- A load of 80 kg hangs and turns on this pin, over people's feet. It must not come undone.
- Datum: the face on which the thrust bearing rests, height 0; heights go up.
- Thrust ball bearing 51104, 20 x 35 x 10 mm, from 0 to 10. Below it is a round pocket of 38 mm.
- Plain bush, bore 20.08 mm, from 25 to 46.5.
- Cross yoke, 12 mm thick with a 16.2 mm hole, underside at 48. It is clamped to the pin with 50 N m.
- Once assembled, only the pin's upper end can be reached.
- Turned by hand, indoors.
- 20 a year.

The bearing's 20 mm bore sets the shank. Strength is no problem: tightening pulls the M16 thread with about 50 N m / (0.2 x 16 mm) = 16 kN, which is 100 MPa on its 157 mm², and the load's 785 N add at most 5 MPa. 42CrMo4 gives reserve at a single point of support, and the pin is turned from bar.

A 32 mm head, 10 mm thick, carries the bearing and fits the pocket. The 20 mm shank ends at 48 mm, where its shoulder stops the yoke. Above it, 44 mm of M16 takes yoke, washer and lock nut.

A 4 mm cross hole sits 37.5 mm above the shoulder. A pin through it bars the nut's way off, even if the nut loosens.

The round head is out of reach, so the top ends in a 12 mm tail with flats 10 mm apart. A spanner holds it there while the nut is tightened.

CAD program (FreeCAD, mm):

```python
"""Swivel pin, head down. Here z = 0 is the underside of the head, 10 mm below the brief's datum."""

import FreeCAD as App
import Part
from FreeCAD import Vector

X = Vector(1, 0, 0)
Z = Vector(0, 0, 1)

LEAD = 1
YOKE_Z = 1598
HOUSING_Z = 1495
THRUST_SEAT = 65
PIN_D = 20
PIN_HEAD = 32
PIN_HEAD_T = 10
PIN_THREAD_L = 44
THRUST_H = 10
PIN_Z = HOUSING_Z + THRUST_SEAT - THRUST_H - PIN_HEAD_T
PIN_STEP = YOKE_Z - PIN_Z
PIN_THREAD = 16
PIN_TAIL_D, PIN_TAIL_L, PIN_FLATS = 12, 10, 10  # a spanner holds the pin here while its nut is drawn to 50 N m
CROSS_PIN_D = 4
CROSS_PIN_AT = 37.5

# Head, shank and thread, with their chamfers, as one turned profile
thread_end = PIN_STEP + PIN_THREAD_L
profile = [
    (0, 0),
    (PIN_HEAD / 2 - LEAD, 0),
    (PIN_HEAD / 2, LEAD),
    (PIN_HEAD / 2, PIN_HEAD_T),
    (PIN_D / 2, PIN_HEAD_T),
    (PIN_D / 2, PIN_STEP - LEAD / 2),
    (PIN_D / 2 - LEAD / 2, PIN_STEP),
    (PIN_THREAD / 2, PIN_STEP),
    (PIN_THREAD / 2, thread_end - 1.5),
    (PIN_THREAD / 2 - 1.5, thread_end),
    (0, thread_end),
    (0, 0),
]
wire = Part.makePolygon([Vector(r, 0, z) for r, z in profile])
pin = Part.Face(wire).revolve(Vector(0, 0, 0), Z, 360)

# Tail with two flats
tail = Part.makeCylinder(PIN_TAIL_D / 2, PIN_TAIL_L, Vector(0, 0, thread_end))
flats = Part.makeBox(PIN_FLATS, PIN_THREAD, PIN_TAIL_L, Vector(-PIN_FLATS / 2, -PIN_THREAD / 2, thread_end))
pin = pin.fuse(tail.common(flats)).removeSplitter()

# Cross pin hole, right through the thread
hole = Part.makeCylinder(
    CROSS_PIN_D / 2, PIN_THREAD + 2, Vector(-PIN_THREAD / 2 - 1, 0, PIN_STEP + CROSS_PIN_AT), X
)
pin = pin.cut(hole)

result = pin
Part.show(result)
```
